- Side wall of a small robot's body. It holds two wheel motors and joins the top, bottom and end covers.
- Datum: centre of the outer face, x along the robot, y inward.
- Top and bottom plates lie 36 mm apart. Their M3 screws come in at x = 0 and ±76.5, y = 8; those of the end covers at x = ±86.5, y = 8. Screws enter from outside and can't be held from within.
- The end covers' inner faces stand at x = ±98, with sloping corners above and below.
- Motors at x = ±73, mid height, inside the wall: 25 mm diameter, boss 7 x 2.5 mm, two M3 threads 17 mm apart along x, 6 mm deep.
- Each wheel, centred 20 mm outside the wall, brings 40 N upward, 25 N sideways at 43 mm below the axle, and 1.0 N m.
- Users bolt accessories to the middle by a servo horn, four screws on a 14 mm circle.
- 4,000 a year.

The wall needs a flat face for the motors and threads above and below, so it becomes a channel: 2 mm aluminium 5052-H32, laser-cut and folded twice, 36 mm high with 15 mm flanges.

Sheet this thin holds too little M3 thread, so each flange has five 4.2 mm holes for clinch nuts. They are drilled after bending, because bend errors would shift them against the plates. At 8 mm from the outer face, a 6.3 mm nut clears the bend. The outermost holes set the flanges' length, 183 mm: they lie 91.5 − 86.5 = 5.0 mm from the ends, and 4.8 mm is usually asked for an M3 clinch nut. Flanges of 182 mm would leave 4.5 mm, 0.3 mm too little, and the edge would bulge as the nut is pressed in and grip it less. The end covers' inside bends begin at about x = ±91, and a square end would foul them by 0.1 mm, so the outer edge of each flange's end gets a 0.5 mm bevel, filed on at deburring.

Each motor boss passes a 7.5 mm hole. The wheel's overturning moment at the motor's face is 40 × 22 + 25 × 43 = 1,955 N mm. Over the gearbox's 12.5 mm radius that pulls about 78 N on each of its two screws, which is modest for M3.

The flanges stop at 183 mm, but the web runs on to 195 mm as a 26 mm high tongue. It closes most of the side of each end cover, and its bevelled corners clear the cover's slopes.

The model, in build123d:

```python
"""Side rail. A channel along x: the web's outer face lies on y = 0, and the flanges point to +y."""

from build123d import *

BODY_W = 140
BODY_H = 40
SHEET = 2
BEND_R = 2  # inside radius of all bends
WHEELBASE = 146
PLATE_SCREW_X, SCREW_Y = 76.5, 62
COVER_SCREW_X = 86.5
PLATE_SCREWS = [(x, y) for x in (-PLATE_SCREW_X, 0, PLATE_SCREW_X) for y in (-SCREW_Y, SCREW_Y)]
COVER_SCREWS = [(x, y) for x in (-COVER_SCREW_X, COVER_SCREW_X) for y in (-SCREW_Y, SCREW_Y)]
M3_CLEAR = 3.4
CLINCH_HOLE = 4.2
SMALL_HOLE = 3  # for the user's fittings
HORN_BORE, HORN_CIRCLE = 8.2, 14  # standard servo horn; the bore also passes an M8 panel bush
RAIL_H = BODY_H - 2 * SHEET
RAIL_L, RAIL_FLANGE = 183, 15  # leaves 5 from the outermost clinch nuts to the flanges' ends
RAIL_BEVEL = 0.5  # on the flanges' ends, for the end covers' inside bends
TONGUE_L, TONGUE_H, TONGUE_BEVEL = 195, 26, 2.5  # the web runs on into the end covers
MOTOR_CLEAR = 7.5  # round the gearbox's boss
MOTOR_SCREW_PITCH = 17


def horn_pattern():
    with BuildSketch() as pattern:
        Circle(HORN_BORE / 2)
        with PolarLocations(HORN_CIRCLE / 2, 4):
            Circle(SMALL_HOLE / 2)
    return pattern.sketch


def rail_holes():
    with BuildSketch() as holes:
        add(horn_pattern())
        with GridLocations(WHEELBASE, 0, 2, 1):  # face of a 25 mm gearmotor
            Circle(MOTOR_CLEAR / 2)
            with GridLocations(MOTOR_SCREW_PITCH, 0, 2, 1):
                Circle(M3_CLEAR / 2)
    return holes.sketch


def rail_tongues():
    with BuildSketch() as tongues:
        Rectangle(TONGUE_L, TONGUE_H)
        chamfer(tongues.vertices(), TONGUE_BEVEL)
    return tongues.sketch


RAIL_NUTS = [(x, y + BODY_W / 2) for x, y in PLATE_SCREWS + COVER_SCREWS if y < 0]

with BuildPart() as rail:
    with BuildSketch(Plane.YZ):
        RectangleRounded(3 * RAIL_FLANGE, RAIL_H, BEND_R + SHEET, align=(Align.MIN, Align.CENTER))
        with Locations((SHEET, 0)):
            RectangleRounded(3 * RAIL_FLANGE, RAIL_H - 2 * SHEET, BEND_R, align=(Align.MIN, Align.CENTER), mode=Mode.SUBTRACT)
        Rectangle(RAIL_FLANGE, RAIL_H, align=(Align.MIN, Align.CENTER), mode=Mode.INTERSECT)
    extrude(amount=RAIL_L / 2, both=True)
    with BuildSketch(Plane.XZ) as outline:  # bevels the outer edges of the flanges' ends
        Rectangle(RAIL_L, RAIL_H)
        chamfer(outline.vertices(), RAIL_BEVEL)
    extrude(amount=-RAIL_FLANGE, mode=Mode.INTERSECT)
    extrude(Plane.XZ * rail_tongues(), amount=-SHEET)
    extrude(Plane.XZ * rail_holes(), amount=-SHEET, mode=Mode.SUBTRACT)
    with Locations(*RAIL_NUTS):
        Hole(CLINCH_HOLE / 2)

result = rail.part
```
